A belt drive in the side of a robot's shoulder needs a removable cover that keeps out dust and splashes (IP54) and carries a breather vent with an M6 shank 12 mm long. From the joint's axis, x to the rear and y up, the casting's flat land is 8 mm wide inside a taut outline round circles (x, y, radius) of (0, 0, 80), (54, −35, 58), (57, −99, 58), (72, −148, 30) and (−12, −126, 52), with M3 threads at (28, 71), (80, 20), (109, −59), (105, −129), (50, −174), (−38, −166), (−67, −75), (−73, 20) and (−24, 72). A 1.5 mm foam gasket on the land must end up 1 mm thick, a motor shaft 19 mm across stands 8 mm proud of the land at (48, −129), and 1,000 covers are needed a year.

A domed shell with nine screws suits moulding at 1,000 a year. PC-ABS is tough enough for knocks, and the shell is 3 mm thick, thinning to about 2.4 mm near the lower rim, where its slope is longest.

The rim follows the land 0.3 mm inside its edge. From there the cover swells 18 mm to a flat crown, whose ceiling is 16 mm above the land. Near the lower rim it still clears the motor's shaft by over 2 mm. The crown takes the vent: its threaded boss hangs inside at (0, 25), 12 mm long overall, and ends 7 mm above the land.

Foam alone would let the screws set the squeeze. So a foot 1 mm high stands under the rim at each screw, in a notch of the gasket, and stops the cover at the right gap.

Each screw head sits in a well with a 3 mm floor. At the three lowest screws the edge rises so gently that the wells are shallow, and the heads stand about 1 to 2 mm proud. The wells open outward through the sloping edge and have 1.3° of draft, so they draw straight with the mould.

CAD program (CadQuery, mm):

```python
"""Shoulder cover. x runs to the rear and y up; the joint's axis is at (-30, 365), the rim lies on z = 0 and the casting's land on z = -1."""

import math
import cadquery as cq

J2_HEIGHT = 365
J2_OFFSET = 30  # from the origin forward to the joint's axis
DRAFT = math.tan(math.radians(1.3))
SEAM = 1
PITCH = {3: 0.5, 4: 0.7, 5: 0.8, 6: 1, 8: 1.25, 10: 1, 16: 1.5}  # M10 and M16 are fine threads of fittings
CLEARANCE = {3: 3.4, 4: 4.5, 5: 5.5, 6: 6.6, 8: 9, 12: 13.5}
HEAD = {3: 5.5, 4: 7, 5: 8.5, 6: 10, 8: 13}  # ISO 4762
CHEEK_R = 80
CHEEK = [(J2_OFFSET, J2_HEIGHT, CHEEK_R), (-24, 330, 58), (-27, 266, 58), (-42, 217, 30), (42, 239, 52)]
CHEEK_CROWN = [(J2_OFFSET, J2_HEIGHT, 48), (2, 340, 32), (2, 328, 31), (4, 316, 20), (34, 326, 30)]


class Cover:
    """A moulded cover. Its rim lies on z = 0, and it swells up to its crown."""

    def __init__(self, rim, crown, depth, edge, swell, screw, near, vent):
        self.rim = rim
        self.crown = crown
        self.depth = depth
        self.edge = edge  # width of the sloping band at its narrowest
        self.swell = swell  # share of the way to the crown, share of the depth
        self.screw = screw
        self.near = near  # the screws stand next to these places, each in a boss that widens the land inward
        self.vent = vent


def mirrored(circles):
    return [(-u, v, r) for u, v, r in reversed(circles)]


COVER_WALL, WELL_FLOOR, COVER_INSET = 3, 3, 0.3
SCREW_EDGE = {3: 4, 4: 4.5}
GATE_FLAT = (4, 1.5)  # on the rim of each cover
VENT_THREAD, VENT_LENGTH = 6, 12
ROUND_SWELL = [(0, 0), (0.015, 0.14), (0.08, 0.33), (0.22, 0.56), (0.43, 0.77), (0.7, 0.92), (1, 1)]
SHOULDER_COVER = Cover(
    rim=mirrored(CHEEK),
    crown=mirrored(CHEEK_CROWN),
    depth=18,
    edge=32,
    swell=ROUND_SWELL,
    screw=3,
    near=[(-2, 435), (51, 386), (79, 306), (79, 235), (20, 191), (-66, 202), (-94, 290), (-104, 385), (-54, 437)],
    vent=(-J2_OFFSET, 390),
)


def polar(r, angle, u=0, v=0):
    return u + r * math.cos(math.radians(angle)), v + r * math.sin(math.radians(angle))


def band_arcs(circles, inset=0):
    """A taut band round circles (u, v, radius), counter-clockwise: each arc as its centre, radius and two angles."""
    leaves = [
        math.degrees(math.atan2(v2 - v, u2 - u) - math.acos((r - r2) / math.hypot(u2 - u, v2 - v)))
        for (u, v, r), (u2, v2, r2) in zip(circles, circles[1:] + circles[:1])
    ]
    return [
        (u, v, r - inset, leaves[k - 1], leaves[k - 1] + (leaves[k] - leaves[k - 1]) % 360)
        for k, (u, v, r) in enumerate(circles)
    ]


def band(z, circles, inset=0):
    arcs = [[polar(r, t, u, v) for t in (a, (a + b) / 2, b)] for u, v, r, a, b in band_arcs(circles, inset)]
    path = cq.Workplane("XY", origin=(0, 0, z)).moveTo(*arcs[0][0])
    for (_, middle, end), after in zip(arcs, arcs[1:] + arcs[:1]):
        path = path.threePointArc(middle, end).lineTo(*after[0])
    return path.wire()


def loft(sections):
    return cq.Workplane(obj=cq.Solid.makeLoft([section.val() for section in sections]))


def blend(first, second, share):
    return [tuple(a + (b - a) * share for a, b in zip(p, q)) for p, q in zip(first, second)]


def on_band(circles, inset, u, v):
    """The place next to u, v that lies so far inside a band, and the way out from it."""
    ways = [(cu, cv, r, a + (b - a) * k / 90) for cu, cv, r, a, b in band_arcs(circles) for k in range(91)]
    beyond, angle = max(((u - cu) * polar(1, t)[0] + (v - cv) * polar(1, t)[1] - r, t) for cu, cv, r, t in ways)
    return *polar(-beyond - inset, angle, u, v), angle


def even(rows, count):
    """Rows at even steps, on curves that pass through the given ones and never overshoot them."""
    steps = [math.dist(a, b) for a, b in zip(rows, rows[1:])]
    rates = [[(v - u) / h for u, v in zip(a, b)] for a, b, h in zip(rows, rows[1:], steps)]
    slopes = [
        rates[0],
        *([2 * p * q / (p + q) if p * q > 0 else 0 for p, q in zip(a, b)] for a, b in zip(rates, rates[1:])),
        rates[-1],
    ]
    out = []
    for i in range(count):
        s, k = i * sum(steps) / (count - 1), 0
        while k < len(steps) - 1 and s > steps[k]:
            s, k = s - steps[k], k + 1
        t, h = s / steps[k], steps[k]
        out.append([
            (1 + 2 * t) * (1 - t) ** 2 * a + t * (1 - t) ** 2 * h * p + t * t * (3 - 2 * t) * b + t * t * (t - 1) * h * q
            for a, b, p, q in zip(rows[k], rows[k + 1], slopes[k], slopes[k + 1])
        ])
    return out


def cover_screws(cover):
    return [on_band(cover.rim, SCREW_EDGE[cover.screw], u, v) for u, v in cover.near]


def swell(cover, wall=0):
    """Sections of a cover's outside or, with a wall, of the room under it."""
    steps, sections = even(cover.swell, 12), []
    for k, (share, rise) in enumerate(steps):
        (s0, r0), (s1, r1) = steps[max(k - 1, 0)], steps[min(k + 1, len(steps) - 1)]
        slope = math.atan2((r1 - r0) * cover.depth, (s1 - s0) * cover.edge)
        level = rise * cover.depth - wall * math.cos(slope) - (0.5 if wall and k == 0 else 0)
        sections.append(band(level, blend(cover.rim, cover.crown, share), COVER_INSET + wall * math.sin(slope)))
    return sections


def well_r(cover):
    return HEAD[cover.screw] / 2 + 0.7


def drafted_slot(u, v, angle, r, z, w0, w1):
    """A slot from u, v outward, which widens upward; r holds at the height z."""
    end = polar(12, angle, u, v)
    return loft([band(z + w, [(u, v, r + DRAFT * w), (*end, r + DRAFT * w)]) for w in (w0, w1)])


def cover_gate(cover):
    """The outermost place on the rim that lies furthest from the screws, and the way out from it."""
    screws = cover_screws(cover)
    spots = [
        (polar(r, angle, u, v), angle)
        for u, v, r, a, b in band_arcs(cover.rim, COVER_INSET)
        for angle in (0, 90, 180, 270)
        if (angle - a + 1e-6) % 360 <= b - a + 2e-6
    ]
    (u, v), angle = max(spots, key=lambda spot: min(math.dist(spot[0], p[:2]) for p in screws))
    return u, v, angle


def cover_outside(cover):
    """A cover as a solid, with its feet and its screw wells, which are open toward the rim."""
    screws, (wide, high) = cover_screws(cover), GATE_FLAT
    outside = loft(swell(cover))

    # Each screw clamps through a foot, which stands in a notch of the gasket.
    seam = band(-SEAM, cover.rim, COVER_INSET + 0.2).extrude(SEAM)
    for u, v, angle in screws:
        foot = (
            cq.Workplane("XY", origin=(u, v, -SEAM))
            .transformed(rotate=(0, 0, angle))
            .center(5, 0)
            .rect(12, 2 * cover.screw)
            .extrude(SEAM)
            .edges("|Z")
            .fillet(1)
        )
        outside = outside.union(foot.intersect(seam))

    u, v, angle = cover_gate(cover)
    gate = (
        cq.Workplane("XY", origin=(u, v, 0))
        .transformed(rotate=(0, 0, angle))
        .center(-0.7, 0)
        .rect(1.6, wide)
        .extrude(high)
    )
    outside = outside.union(gate)

    for u, v, angle in screws:
        outside = outside.cut(drafted_slot(u, v, angle, well_r(cover), WELL_FLOOR, 0, cover.depth))
    holes = (
        cq.Workplane("XY", origin=(0, 0, -SEAM))
        .pushPoints([p[:2] for p in screws])
        .circle(CLEARANCE[cover.screw] / 2)
        .extrude(SEAM + WELL_FLOOR + 1)
    )
    return outside.cut(holes)


def cover_room(cover):
    """The room under a cover, less the bosses round its wells and its vent."""
    room = loft(swell(cover, COVER_WALL))
    for u, v, angle in cover_screws(cover):
        room = room.cut(drafted_slot(u, v, angle, well_r(cover) + 2.4, 0, -3, cover.depth))
    core, low = (VENT_THREAD - PITCH[VENT_THREAD]) / 2, COVER_WALL - VENT_LENGTH
    vent_boss = (
        cq.Workplane("XZ", origin=(*cover.vent, cover.depth - COVER_WALL))
        .polyline([(0, low), (core + 2.8, low), (core + 3, 1), (0, 1)])
        .close()
        .revolve(360, (0, 0, 0), (0, 1, 0))
    )
    return room.cut(vent_boss)


def vent_hole(cover):
    return (
        cq.Workplane("XY", origin=(*cover.vent, cover.depth))
        .circle(VENT_THREAD / 2)
        .extrude(-(VENT_LENGTH + 1))
    )


result = (
    cover_outside(SHOULDER_COVER)
    .cut(cover_room(SHOULDER_COVER))
    .cut(vent_hole(SHOULDER_COVER))
)
```
